This is the working surface of a small acid-dosing unit, 150 a year. x runs from the unit's left face, y backwards, z up from the bench.

- The deck's top lies at z = 112, between side walls with inner faces at x = 1.5 and 290.5. Their M3 clearance holes are at z = 101: y = 135 and 345 left, 120 and 330 right. Their screws also earth the deck.
- At the front, close the unit along the walls' sloping edge, from y = 63, z = 112 to y = 50, z = 44.
- A tower's front wall stands at y = 396 and leans back 9 degrees. Electrics lie behind it; spilled acid must not get there.
- A heater at 80 °C stands on 4 mm spacers, with M3 screws at (138, 275), (118, 305) and (138, 335).
- Tubes and leads pass at (60, 240), (85, 240) and (165, 215), in grommets for 10 mm holes.
- A partition below reaches z = 109 at y = 255, from x = 5 to 287. In front of it lies a drained bay, behind it more electrics.

Bottle, tray and heater weigh under 1 kg.

One bent sheet can be surface, front apron and spill barrier. I use 1.5 mm steel, laser cut, bent and powder coated against acid drips.

The rear edge runs 12 mm behind the tower's foot and turns up 12 mm, so liquid that creeps under the tower's wall meets a lip. The sides have no lip, so a large spill runs off over the walls. The seams there, the flanges' bend reliefs and the heater's three threads, which go right through the sheet above the electrics, would let acid down, so I seal them all with acid-resistant, neutral-cure silicone. Once the walls' screws are in, a bead along both seams and up the lip's ends closes the seams and the 1.5 mm wide reliefs. The heater's screws go in with the same silicone on their threads, and need it afresh whenever the heater has been off; it bears the heater's 80 °C.

Side flanges 20 mm deep carry four M3 threads for the walls' screws. These screws earth the deck, so plugs mask the threads from the powder, and the silicone is kept off them: they stay bare. The flanges also stiffen the long edges, and with their bends they stay within 4.5 mm of the unit's faces, clear of the partition below. M3 has three pitches in this sheet, enough for a load under 1 kg, so the heater's three screws are tapped straight into the deck as well, with the same plugs in their threads during coating. The front apron follows the walls' 11 degree slope. Three 10 mm holes take the grommets.

CAD program (CadQuery, mm):

```python
"""Platform deck. Its rear edge is turned up behind the tower's front, so that a spill stays outside."""

import math
import cadquery as cq

T = 1.5  # sheet; every bend has an inside radius of one thickness; M3 tapped in it has three pitches, and strips at over 1 kN
HEIGHT = 460
PLATFORM_W = 292
LEAN = 11  # of the walls' front edges
PLATFORM_KNEE = (50, 44)
RIM = 20
RIM_SCREW = 11
STAGGER = 15
PLATFORM_Z, TOWER_TOP_Y, TOWER_LEAN = 112, 451, 9
PLATFORM_SCREW_Y = (120, 330)
DECK_PORTS = ((60, 240), (85, 240), (165, 215))
UPSTAND = 12
HEATER_X = 128
HEATER_SCREW_Y = (275, 305, 335)
GROMMET_HOLE = 10
SLOPE, TOWER_SLOPE = math.tan(math.radians(LEAN)), math.tan(math.radians(TOWER_LEAN))
TOWER_FOOT_Y = TOWER_TOP_Y - (HEIGHT - PLATFORM_Z) * TOWER_SLOPE


def near(*points):
    """Selects the edges whose middles lie nearest to two points."""
    a, b = points
    return cq.selectors.NearestToPointSelector(a) + cq.selectors.NearestToPointSelector(b)


PLATFORM_DECK_SCREWS = [(y, PLATFORM_Z - RIM_SCREW) for y in PLATFORM_SCREW_Y]
HEATER_SCREWS = [(HEATER_X + s * 10, y) for s, y in zip((1, -1, 1), HEATER_SCREW_Y)]

rear = TOWER_FOOT_Y + 12
front = PLATFORM_KNEE[0] + (PLATFORM_Z - PLATFORM_KNEE[1]) * SLOPE
under = PLATFORM_Z - T
front_under = front + T * math.tan(math.radians((90 - LEAN) / 2))
knee_under = (
    PLATFORM_KNEE[0] + T * math.cos(math.radians(LEAN)),
    PLATFORM_KNEE[1] - T * math.sin(math.radians(LEAN)),
)
middle = PLATFORM_W / 2

# The sheet, folded up at the rear and down at the front
deck = (
    cq.Workplane("YZ", origin=(T, 0, 0))
    .polyline([
        (rear, PLATFORM_Z + UPSTAND),
        (rear, PLATFORM_Z),
        (front, PLATFORM_Z),
        PLATFORM_KNEE,
        knee_under,
        (front_under, under),
        (rear + T, under),
        (rear + T, PLATFORM_Z + UPSTAND),
    ])
    .close()
    .extrude(PLATFORM_W - 2 * T)
    .edges(near((middle, rear, PLATFORM_Z), (middle, front_under, under)))
    .fillet(T)
    .edges(near((middle, rear + T, under), (middle, front, PLATFORM_Z)))
    .fillet(2 * T)
)

# Side flanges, with a relief at each end
flange_y = 80
span = rear - 20 - flange_y
relief = cq.Workplane("XY", origin=(T, flange_y - T, under)).box(3 * T, span + 2 * T, T, centered=False)
flange = (
    cq.Workplane("XZ", origin=(T, flange_y, PLATFORM_Z))
    .polyline([(0, 0), (3 * T, 0), (3 * T, -T), (T, -T), (T, -RIM), (0, -RIM)])
    .close()
    .extrude(-span)
    .edges(cq.selectors.NearestToPointSelector((T, flange_y + span / 2, PLATFORM_Z)))
    .fillet(2 * T)
    .edges(cq.selectors.NearestToPointSelector((2 * T, flange_y + span / 2, under)))
    .fillet(T)
)
# silicone closes the reliefs and the seams to the walls
deck = deck.cut(relief).cut(relief.mirror("YZ", (middle, 0, 0)))
deck = deck.union(flange).union(flange.mirror("YZ", (middle, 0, 0)))

# masked from the powder and left bare, for earth
left_holes = (
    cq.Workplane("YZ")
    .pushPoints([(y + STAGGER, z) for y, z in PLATFORM_DECK_SCREWS])
    .circle(3 / 2)
    .extrude(2 * T)
)
right_holes = (
    cq.Workplane("YZ", origin=(PLATFORM_W, 0, 0))
    .pushPoints(PLATFORM_DECK_SCREWS)
    .circle(3 / 2)
    .extrude(-2 * T)
)
deck = deck.cut(left_holes).cut(right_holes)

# masked too; the screws go in with silicone, for electrics lie below
top = cq.Workplane("XY", origin=(0, 0, PLATFORM_Z))
deck = deck.cut(top.pushPoints(HEATER_SCREWS).circle(3 / 2).extrude(-T))

ports = cq.Workplane("XY", origin=(0, 0, PLATFORM_Z)).pushPoints(DECK_PORTS).circle(GROMMET_HOLE / 2).extrude(-T)
deck = deck.cut(ports)

result = deck
```
